Twelve of these windings, one round each tooth, drive a 400 V servo motor. Radii are from the shaft axis.

- 31 turns, set by the drive's voltage; 8.6 A continuous, 28 A in bursts.
- Former: a core 12 mm wide with round ends centred 100 mm apart, between flanges at radii 36.25 and 52.15. The flanges reach 12.2 mm past the iron at each end.
- The next coil stands 30° further round, so each has half the wedge between. A 0.25 mm insulating film also goes into every second gap.
- Both ends are soldered at the rear, on a board whose far face is 16.2 mm beyond the iron.
- Insulation for 155 °C.
- 120,000 a year.

Continuous current sets the wire. Copper of 1.3 mm carries 8.6 / 1.33 = 6.5 A/mm², and with its enamel it is 1.4 mm thick. Eleven wires side by side take 15.6 of the 15.9 mm between the flanges.

The 31 turns lie in four layers. The slot narrows toward the axis, so only the first layer fills the whole width. The second and third start two lanes further out and the last keeps to the five outermost lanes. About 1 mm stays free to the neighbouring coil, which takes the film.

The wire shifts lanes only in the end turns, so the runs in the slot lie straight and parallel. The outermost end turn stands out 11.7 mm, inside the flanges. Both ends leave to the rear and run 17 mm past the iron, 0.8 mm through the board for soldering. A numerically controlled winder lays the wire straight onto the former.

The part in CadQuery (millimetres):

```python
"""Coil. Enamelled wire round its bobbin; both ends leave to the rear."""

import cadquery as cq

STACK_L = 100
BOBBIN_R = 6
WIRE = 1.4
WIRE_STEP = 1.42
FIRST_LANE = 37.05
LEAD_L = 17
LAYERS = [(0, 10), (10, 2), (2, 10), (10, 6)]  # first and last lane of each, counted outward


def from_front(z):
    return cq.Workplane("XY").workplane(offset=z)


def coil_runs():
    """(u, v) of each straight run of the wire, in the order of winding. The wire moves on
    one lane in each rear end turn, and climbs to the next layer in a front one."""
    runs, side = [], 1
    for layer, (first, last) in enumerate(LAYERS):
        way = 1 if last > first else -1
        lanes = [lane for lane in range(first, last + way, way) for _ in "+-"]
        lanes = lanes[layer > 0:None if layer == len(LAYERS) - 1 else -1]
        for lane in lanes:
            runs.append((FIRST_LANE + lane * WIRE_STEP, side * (BOBBIN_R + (layer + 0.5) * WIRE_STEP)))
            side = -side
    return runs


COIL_FRONT, COIL_REAR, COIL_LEAD = 0, STACK_L, STACK_L + LEAD_L

runs = coil_runs()
path = []
z = COIL_LEAD
for k, (here, there) in enumerate(zip(runs, runs[1:])):
    end, way = (COIL_REAR, 1) if k % 2 else (COIL_FRONT, -1)
    path.append(cq.Edge.makeLine(cq.Vector(*here, z), cq.Vector(*here, end)))
    path.append(
        cq.Edge.makeTangentArc(cq.Vector(*here, end), cq.Vector(0, 0, way), cq.Vector(*there, end))
    )
    z = end
path.append(cq.Edge.makeLine(cq.Vector(*runs[-1], z), cq.Vector(*runs[-1], COIL_LEAD)))

coil = (
    from_front(COIL_LEAD)
    .moveTo(*runs[0])
    .circle(WIRE / 2)
    .sweep(cq.Wire.assembleEdges(path), transition="transformed")
)

result = coil
```
